Through a slot in our instrument's back wall the user can see the drives. I want a dark screen behind it.

Datum: bench level, machine's middle, y to the rear. The slot spans x = -66.5 to 74.5 and z = 59 to 87, and the wall's rear face is near y = -3. A rocking bracket travels along the slot and arches over your screen. It leaves a free corridor from y = 24.5 to 31.5, up to z = 90.5. Below z = 55 you may use everything from y = 0 to 32.

The steel floor's top is at z = 10. M4 × 6 screws come up from below through its 2 mm, at x = ±85, y = 13. The screen carries no load but its own weight, and it may get splashed. Yearly need: 800.

A sheet folded once does this: a foot on the floor and an upright in the corridor. The upright stands from y = 26 to 28 and ends at z = 89. That is 2 mm above the slot's top edge and 1.5 mm under the corridor's top.

It is 200 wide, so it runs at least 25 mm past each end of the slot. It stands 29 mm behind the wall, so it fills the view up to about 40° from either side; a steeper look gets past its end. The foot points forwards, to y = 6, because the free room is there. It carries two M4 clinch nuts, so the screws can be driven from under the floor.

I laser cut it from 2 mm DC01 steel and fold it. The nuts' holes are drilled to size. Matt black powder coat then hides it and protects it from splashes, so the sheet needs no zinc.

CAD program (OpenSCAD, mm):

```openscad
// Slot mask. The black screen behind the wall slot.

$fn = 96;
eps = 0.01;

CLINCH_4_HOLE = 5.4;  // hole for an M4 self-clinching nut
SKIRT_Z = 8;  // underside of the steel floor
SHEET_T = 2;
BEND_R = 2;
SHEET_CORNER_R = 3;
MASK_W = 200;
MASK_Y = 26;
MASK_Z = 89;
MASK_FOOT_Y = 6;
MASK_SCREWS = [[-85, 13], [85, 13]];
FLOOR_Z = SKIRT_Z + SHEET_T;
MASK_BACK_Y = MASK_Y + SHEET_T;

function arc(centre, r, from, to, steps = 24) =
    [for (i = [0 : steps])
        let (a = from + (to - from) * i / steps)
        centre + r * [cos(a), sin(a)]];

// A folded sheet seen along its bend, its ends running out past the outlines.
module sheet_section() {
    bend = [MASK_Y - BEND_R, FLOOR_Z + SHEET_T + BEND_R];
    polygon(concat(
        [[MASK_FOOT_Y - 1, FLOOR_Z]],
        arc(bend, BEND_R + SHEET_T, -90, 0),
        [[MASK_BACK_Y, MASK_Z + 1], [MASK_Y, MASK_Z + 1]],
        arc(bend, BEND_R, 0, -90),
        [[MASK_FOOT_Y - 1, FLOOR_Z + SHEET_T]]
    ));
}

// A flange seen flat, from y = 0 to its free edge with rounded corners.
module flange_outline(length) {
    translate([-MASK_W / 2, 0])
        square([MASK_W, length - SHEET_CORNER_R]);
    hull()
        for (way = [-1, 1])
            translate([way * (MASK_W / 2 - SHEET_CORNER_R), length - SHEET_CORNER_R])
                circle(SHEET_CORNER_R);
}

module mask() {
    difference() {
        intersection() {
            rotate([90, 0, 90])
                linear_extrude(height = MASK_W + 2, center = true)
                    sheet_section();

            // foot, seen from above
            translate([0, MASK_BACK_Y + 1, 0])
                rotate([0, 0, 180])
                    linear_extrude(height = MASK_Z + 2)
                        flange_outline(MASK_BACK_Y + 1 - MASK_FOOT_Y);

            // upright, seen from the front
            translate([0, MASK_BACK_Y + 1, 0])
                rotate([90, 0, 0])
                    linear_extrude(height = MASK_BACK_Y + 2)
                        flange_outline(MASK_Z);
        }
        for (p = MASK_SCREWS)
            translate([p[0], p[1], FLOOR_Z - eps])
                cylinder(d = CLINCH_4_HOLE, h = SHEET_T + 2 * eps);
    }
}

mask();
```
